Two latches hold a baggage door shut, each with an arm that turns behind a fixed lip. One design of arm serves both. Sizes are from the turning axis and from the plane where the arm's hub seats, counted backward.

- Drive: a 7 mm square with R1 corners. An M4 screw with a 12 mm washer clamps the hub from behind.
- The lip's edge is 29 mm from the axis. On its back sits a plastic wedge, 29 to 40.6 mm out, with its crest 3 mm behind the seating plane. A wall stands 45 mm out.
- Shut, the arm bears flat on the crest and overlaps the lip by at least 5 mm. A quarter turn away it must clear the lip by 2 mm or more.
- Load: 230 N backward. As the arm bends, it bears near the wedge's inner edge, 29.8 mm out.
- Damp, with road shake.
- 40,000 a year.

The arm has to reach a surface 3 mm behind its own seat, so it is offset by 3 mm with two 20 degree bends. Its last 15 mm is level again and lies flat on the wedge. It reaches 38 mm, 9 mm past the lip's edge.

The hub is 22 mm across, so in the open position the lip is 18 mm clear. The arm tapers to about 13 mm, and R5 corners ease the tip onto the wedge.

The worst section is beside the square hole: 230 × 26.2/(13.9 × 3²/6) = 289 MPa in 3 mm sheet. Ordinary mild steel with a yield of 235 MPa would bend, so it is S355, zinc plated.

A progressive die pierces, trims and forms it. The first bend starts 8 mm from the hole, which keeps the square true, and the bends' 6 mm inside radius is twice the thickness.

The part in FreeCAD (millimetres):

```python
"""Cam. An offset cam, whose flat tip rides up the wedge.

The turning axis is x = y = 0. z points forward from the hub's rear face: the hub seats at z = 3, and the tip bears at z = 0.
"""

import FreeCAD as App
import Part
from FreeCAD import Vector
from math import cos, radians, sin

SQUARE = 7
SQUARE_R = 1
SQUARE_PLAY = 0.2
CAM_T, CAM_EYE, CAM_REACH, CAM_TIP_W, CAM_TIP_R = 3, 22, 38, 12, 5  # it reaches 9 behind the lip
CAM_FLAT, CAM_BEND_R, CAM_ANGLE, CAM_OFFSET = 12, 6, 20, 3
CAM_RISE = (CAM_OFFSET - (2 * CAM_BEND_R + CAM_T) * (1 - cos(radians(CAM_ANGLE)))) / sin(radians(CAM_ANGLE))
CAM_TIP = CAM_REACH - CAM_FLAT - (2 * CAM_BEND_R + CAM_T) * sin(radians(CAM_ANGLE)) - CAM_RISE * cos(radians(CAM_ANGLE))


def square_hole(depth):
    side = SQUARE + SQUARE_PLAY
    box = Part.makeBox(side, side, depth, Vector(-side / 2, -side / 2, 0))
    corners = [e for e in box.Edges if e.BoundBox.ZLength > depth / 2]
    return box.makeFillet(SQUARE_R, corners)


def cam_profile(y):
    inner, outer = CAM_BEND_R, CAM_BEND_R + CAM_T
    # centres of the two bends
    x1, z1 = CAM_FLAT, -CAM_BEND_R
    x2, z2 = CAM_REACH - CAM_TIP, CAM_T - CAM_OFFSET + CAM_BEND_R

    def bend1(r, angle):
        return Vector(x1 + r * sin(radians(angle)), y, z1 + r * cos(radians(angle)))

    def bend2(r, angle):
        return Vector(x2 - r * sin(radians(angle)), y, z2 - r * cos(radians(angle)))

    def line(a, b):
        return Part.LineSegment(a, b).toShape()

    def arc(bend, r, start, end):
        return Part.Arc(bend(r, start), bend(r, CAM_ANGLE / 2), bend(r, end)).toShape()

    rear, front = Vector(0, y, 0), Vector(0, y, CAM_T)
    tip_front, tip_rear = Vector(CAM_REACH, y, z2 - inner), Vector(CAM_REACH, y, z2 - outer)
    return Part.Face(Part.Wire([
        line(rear, front),
        line(front, bend1(outer, 0)),
        arc(bend1, outer, 0, CAM_ANGLE),
        line(bend1(outer, CAM_ANGLE), bend2(inner, CAM_ANGLE)),
        arc(bend2, inner, CAM_ANGLE, 0),
        line(bend2(inner, 0), tip_front),
        line(tip_front, tip_rear),
        line(tip_rear, bend2(outer, 0)),
        arc(bend2, outer, 0, CAM_ANGLE),
        line(bend2(outer, CAM_ANGLE), bend1(inner, CAM_ANGLE)),
        arc(bend1, inner, CAM_ANGLE, 0),
        line(bend1(inner, 0), rear),
    ]))


thickness = CAM_T
eye = CAM_EYE
tip_w = CAM_TIP_W
tip_r = CAM_TIP_R
hole = square_hole(thickness)

reach = CAM_REACH + thickness
taper = Part.Face(Part.makePolygon([
    Vector(0, -eye / 2, -reach),
    Vector(reach, -tip_w / 2, -reach),
    Vector(reach, tip_w / 2, -reach),
    Vector(0, eye / 2, -reach),
    Vector(0, -eye / 2, -reach),
])).extrude(Vector(0, 0, 2 * reach))
strip = cam_profile(-eye).extrude(Vector(0, 2 * eye, 0)).common(taper)
tip_edges = [
    e for e in strip.Edges
    if e.BoundBox.XMin > CAM_REACH - 0.01 and e.BoundBox.ZLength > thickness / 2
]
strip = strip.makeFillet(tip_r, tip_edges)

result = strip.fuse(Part.makeCylinder(eye / 2, thickness)).removeSplitter().cut(hole)
Part.show(result)
```
